This is the floor of a bench machine that seals water-test trays. It carries the mechanism and closes the case from below. Positions are from the middle of its top face, x across and y to the rear.
- Total weight is 16 kg, and a hand may add 30 N at the front.
- It stands on four bought rubber feet, 20 mm across and 10 high, each with an M4 screw from below.
- Two 12 mm uprights stand at x -128 and 94, with M5 threads in their lower edges at y -105, -38 and 29.
- A drip tray, 258 mm front to back, lies flat between them. No spill may pass through there.
- The case is lowered over it. Its front and rear walls have inside faces at y ±133.5. Its end flanges rest on top from x ±179 outward, with M4 nuts at (±186, ±70) that may be 1 mm out in x.
- Cooling air enters outside the uprights, but no finger may.
- An M4 earth stud goes at (163, 55).
- 400 a year.

The floor has to line up the uprights, support 16 kg and let the case drop over it. I make it from 2 mm DC01 sheet, laser-cut, bent and zinc-plated, which needs no dedicated tool at 400 a year.

Upstands 12 mm high stiffen the front and rear edges, because the feet are 348 mm apart. Their outer faces stand 0.8 mm inside the case walls, so they also guide the case down. They are 354 mm long and end 2 mm short of the end flanges. Beyond them, flat ears run on under the flanges. The ears stop 6 mm short of the upstands' outer faces, clear of the bends.

The case screws pass through slots of 6 x 4.5 mm, which take up the 1 mm error in x. Each outer bay has 15 air slots of 30 x 5 mm, too narrow for a 12 mm test finger. Under the drip tray the sheet is unbroken.

The model, in FreeCAD:

```python
"""Base. Origin on the bench, 12 mm below the middle of the floor's top face."""

import math

import FreeCAD as App
import Part
from FreeCAD import Vector

SHEET = 1.5
BASE_T = 2
FOOT_H = 10
CASE_W = 390
CASE_D = 270
REAR = CASE_D / 2
LANE_X = -17
BASE_STUD = (163, 55)
FLANGE_W, UPSTAND_H = 16, 12
COVER_SCREWS = [(i * 186, j * 70) for i in (-1, 1) for j in (-1, 1)]
FEET = [(i * 174, j * 112) for i in (-1, 1) for j in (-1, 1)]
VENTS = [(-153, 0), (133, 0)]  # in the two dry bays
CLEAR = {3: 3.4, 4: 4.5, 5: 5.5}
CLINCH_D = 5.4
SPAN, PLATE = 105, 12
UPRIGHT_SCREWS = (-105, -38, 29)


def folded(points, t):
    """Section of a sheet whose outer face runs clockwise through the points."""
    runs = [(q - p).normalize() for p, q in zip(points, points[1:])]
    sides, ends = [], []
    for r in (2 * t, t):  # outer face, then inner face, of square bends
        edges = []
        first = start = points[0] + runs[1] * (2 * t - r)
        for corner, a, b in zip(points[1:-1], runs, runs[1:]):
            centre = corner + (b - a) * (2 * t)
            middle = centre + (a - b) * (r * math.sqrt(0.5))
            edges.append(Part.LineSegment(start, centre - b * r).toShape())
            start = centre + a * r
            edges.append(Part.Arc(centre - b * r, middle, start).toShape())
        last = points[-1] - runs[-2] * (2 * t - r)
        edges.append(Part.LineSegment(start, last).toShape())
        sides.append(edges)
        ends.append((first, last))
    outer, inner = sides
    (outer_first, outer_last), (inner_first, inner_last) = ends
    return Part.Face(Part.Wire([
        *outer,
        Part.LineSegment(outer_last, inner_last).toShape(),
        *reversed(inner),
        Part.LineSegment(inner_first, outer_first).toShape(),
    ]))


def hole(x, y, d):
    """Cutter for a round hole through the floor."""
    return Part.makeCylinder(d / 2, BASE_T + 2, Vector(x, y, FOOT_H - 1))


def slot(x, y, length, d):
    """Cutter for a slot along X through the floor."""
    r, s, z = d / 2, (length - d) / 2, FOOT_H - 1
    a, b = Vector(x - s, y - r, z), Vector(x + s, y - r, z)
    c, e = Vector(x + s, y + r, z), Vector(x - s, y + r, z)
    wire = Part.Wire([
        Part.LineSegment(a, b).toShape(),
        Part.Arc(b, Vector(x + s + r, y, z), c).toShape(),
        Part.LineSegment(c, e).toShape(),
        Part.Arc(e, Vector(x - s - r, y, z), a).toShape(),
    ])
    return Part.Face(wire).extrude(Vector(0, 0, BASE_T + 2))


half = REAR - SHEET - 0.8
length = CASE_W / 2 - FLANGE_W - 2
section = folded([
    Vector(-length, half, FOOT_H + UPSTAND_H),
    Vector(-length, half, FOOT_H),
    Vector(-length, -half, FOOT_H),
    Vector(-length, -half, FOOT_H + UPSTAND_H),
], BASE_T)
base = section.extrude(Vector(2 * length, 0, 0))

width, depth = CASE_W - 6, 2 * (half - 3 * BASE_T)
floor = Part.makeBox(width, depth, BASE_T, Vector(-width / 2, -depth / 2, FOOT_H))
floor = floor.makeFillet(3, [e for e in floor.Edges if abs(e.Length - BASE_T) < 1e-6])
base = base.fuse(floor).removeSplitter()

cutters = [slot(x, y + 12 * i, 30, 5) for x, y in VENTS for i in range(-7, 8)]
cutters += [hole(x, y, CLINCH_D) for x, y in FEET]
# slots take up the end walls' bend and weld
cutters += [slot(x, y, 6, CLEAR[4]) for x, y in COVER_SCREWS]
cutters += [hole(LANE_X + i * (SPAN + PLATE / 2), y, CLEAR[5]) for i in (-1, 1) for y in UPRIGHT_SCREWS]
cutters.append(hole(*BASE_STUD, 4))
base = base.cut(cutters)

result = base
Part.show(result)
```
